Spills on top of a bench pump must not run into the case where its head passes through the roof, and this gasket seals the gap of 1 mm under the cover round the head. Measured from the head's axis, the cover is 70 mm in diameter, cut straight 26 mm in front, with a 41.6 mm square opening; below it, all at one level, lie a plastic ledge 45 mm square, the roof beyond a slot 47 mm wide with 14 mm round scallops centred on its sides, and in front a plastic tongue that starts 23.3 mm out. It meets water and 70% ethanol, comes off with the cover at each service, and is needed 5,000 times a year.

The three faces below come from three different pieces and will not be exactly level, so the seal has to be soft and thick for its gap. Closed-cell EPDM foam does not soak up spills and stands up to ethanol. At 1.5 mm it is squeezed by a third in the 1 mm gap, which still leaves contact where a face lies a little low.

It is one closed ring, cut with a steel-rule die, so there is no joint to leak. The outside stays 0.3 mm within the cover's edge and out of sight. The inside matches the square opening and bears on the ledge for about 1.7 mm. The narrowest web, in front, is 4.9 mm, of which 2.4 mm lie on the tongue. Self-adhesive foam sticks to the cover, so both lift off together.

The model, in CadQuery:

```python
"""Cover gasket. Closed-cell EPDM foam, stuck under the cover. It closes the slot all round the head against spills."""

import math

import cadquery as cq

PLAY = 0.3
PLATE_W = 41
COVER_D = 70
COVER_FLAT = 26
GASKET_T = 1.5

radius = COVER_D / 2 - PLAY
flat_y = -(COVER_FLAT - PLAY)
flat_x = math.sqrt(radius**2 - flat_y**2)

opening = (
    cq.Workplane("XY")
    .rect(PLATE_W + 2 * PLAY, PLATE_W + 2 * PLAY)
    .extrude(GASKET_T)
    .edges("|Z")
    .fillet(2)
)

gasket = (
    cq.Workplane("XY")
    .moveTo(-flat_x, flat_y)
    .lineTo(flat_x, flat_y)
    .threePointArc((0, radius), (-flat_x, flat_y))
    .close()
    .extrude(GASKET_T)
    .cut(opening)
)

result = gasket
```
